This is the head of a steered drive fork: it joins two fork legs to a slewing ring and takes the steering torque.

Datum: steering axis; underside z = 0.
- Ring above: inner ring 150 mm bore, seated at z = 28.6, six M8 screws from above on a 165 mm circle. The fixed outer ring starts at 187.2 mm diameter.
- Pinions: module 3, 20°, 24 teeth, 171 mm from the axis; ratio 3.75. One drives with up to 170 Nm at this part, one feeds an encoder.
- Legs below: centred on x = ±49.5, M8 screws from below at y = ±77 and ±101, 6 mm dowels at y = ±89.
- Stop pin: 12 mm, upright, at (-121, 0).
- Cables pass through the middle.
- Loads: 3.8 kN upward from the wheel; 1.2 kN sideways at the floor, 206 mm below.
- Sheltered, lightly greased. 100 a year.

A ratio of 3.75 on 24 teeth gives 90, a pitch diameter of 270. That is wide enough to hold the leg screws inside the teeth, so gear and fork head are one piece. A separate toothed rim would add a joint to the steering.

It is turned from C45 and then hobbed. At 170 Nm the tooth force is 170/0.135 = 1,260 N. On a 22 face that bends a tooth with 1,260/(22 × 3 × 0.44) = 43 MPa, so the steel needs no hardening for strength. The teeth are thinned by 0.15 for backlash.

A 186 hub rises to the ring's seat and stays clear of the fixed outer ring. A 149.96 spigot, 3.4 high, centres the 150 bore. The 140 bore leaves the middle to the cables.

The leg threads are blind, 15.5 deep. The dowel holes are 5.98 and the stop pin's is 11.97, for press fits.

The model, in CadQuery:

```python
"""Steering gear."""

import math
import cadquery as cq

FRAME_TOP = 258
MODULE = 3
GEAR_TEETH = 90
BACKLASH = 0.15
GEAR_Z, GEAR_W, RING_H, RING_BOLT_R = 206, 22, 25.4, (82.5, 105)
BRIDGE_Z = FRAME_TOP - 1
REGISTER = 3
RING_TOP = BRIDGE_Z + REGISTER
RING_Z = RING_TOP - RING_H
STOP_PIN_R = 121
STOP_PIN_D = 12
LEG_X = 42
LEG_T = 15
LEG_SCREWS_Y = (-101, -77, 77, 101)
LEG_DOWEL_Y = 89
SIDES = (1, -1)


def polar(r, angle):
    return r * math.cos(math.radians(angle)), r * math.sin(math.radians(angle))


def circle_of(r, count, start=0):
    return [polar(r, start + k * 360 / count) for k in range(count)]


INNER_RING_BOLTS = circle_of(RING_BOLT_R[0], 6, 30)
LEG_SCREWS = [(s * (LEG_X + LEG_T / 2), y) for s in SIDES for y in LEG_SCREWS_Y]
LEG_DOWELS = [(s * (LEG_X + LEG_T / 2), y) for s in SIDES for y in (-LEG_DOWEL_Y, LEG_DOWEL_Y)]


def gear_outline(teeth):
    """Involute spur teeth of 20 degrees, one of them on +x."""
    pitch_r, alpha = MODULE * teeth / 2, math.radians(20)
    base, root, tip = pitch_r * math.cos(alpha), pitch_r - 1.25 * MODULE, pitch_r + MODULE

    def half(r):
        a = math.acos(min(base / r, 1))
        return math.degrees((math.pi * MODULE / 2 - BACKLASH) / (2 * pitch_r) + math.tan(alpha) - alpha - math.tan(a) + a)

    foot = max(base, root)
    radii = [foot + (tip - foot) * f for f in (0, 0.15, 0.4, 0.7, 1)]
    step = 360 / teeth
    wp = cq.Workplane("XY").moveTo(*polar(root, -half(foot)))
    for k in range(teeth):
        mid = k * step
        if foot > root:
            wp = wp.lineTo(*polar(foot, mid - half(foot)))
        wp = wp.spline([polar(r, mid - half(r)) for r in radii[1:]], includeCurrent=True)
        wp = wp.threePointArc(polar(tip, mid), polar(tip, mid + half(tip)))
        wp = wp.spline([polar(r, mid + half(r)) for r in radii[-2::-1]], includeCurrent=True)
        if foot > root:
            wp = wp.lineTo(*polar(root, mid + half(foot)))
        wp = wp.threePointArc(polar(root, mid + step / 2), polar(root, mid + step - half(foot)))
    return wp.close()


seat = RING_Z - GEAR_Z
top = seat + 3.4

ring = (
    cq.Workplane("XZ")
    .polyline([
        (140 / 2, GEAR_W),
        (186 / 2, GEAR_W),
        (186 / 2, seat),
        (149.96 / 2, seat),
        (149.96 / 2, top - 0.5),
        (149.96 / 2 - 0.5, top),
        (140 / 2 + 2, top),
        (140 / 2, top - 2),
    ])
    .close()
    .revolve(360, (0, 0), (0, 1))
)

result = (
    gear_outline(GEAR_TEETH)
    .extrude(GEAR_W)
    .pushPoints([(0, 0)]).circle(140 / 2).cutBlind(GEAR_W)
    .union(ring)
    .pushPoints(INNER_RING_BOLTS).circle(8 / 2).cutBlind(top)
    .pushPoints([(-STOP_PIN_R, 0)]).circle((STOP_PIN_D - 0.03) / 2).cutBlind(top)
    .pushPoints(LEG_SCREWS).circle(8 / 2).cutBlind(15.5)
    .pushPoints(LEG_DOWELS).circle(5.98 / 2).cutBlind(top)
)
```
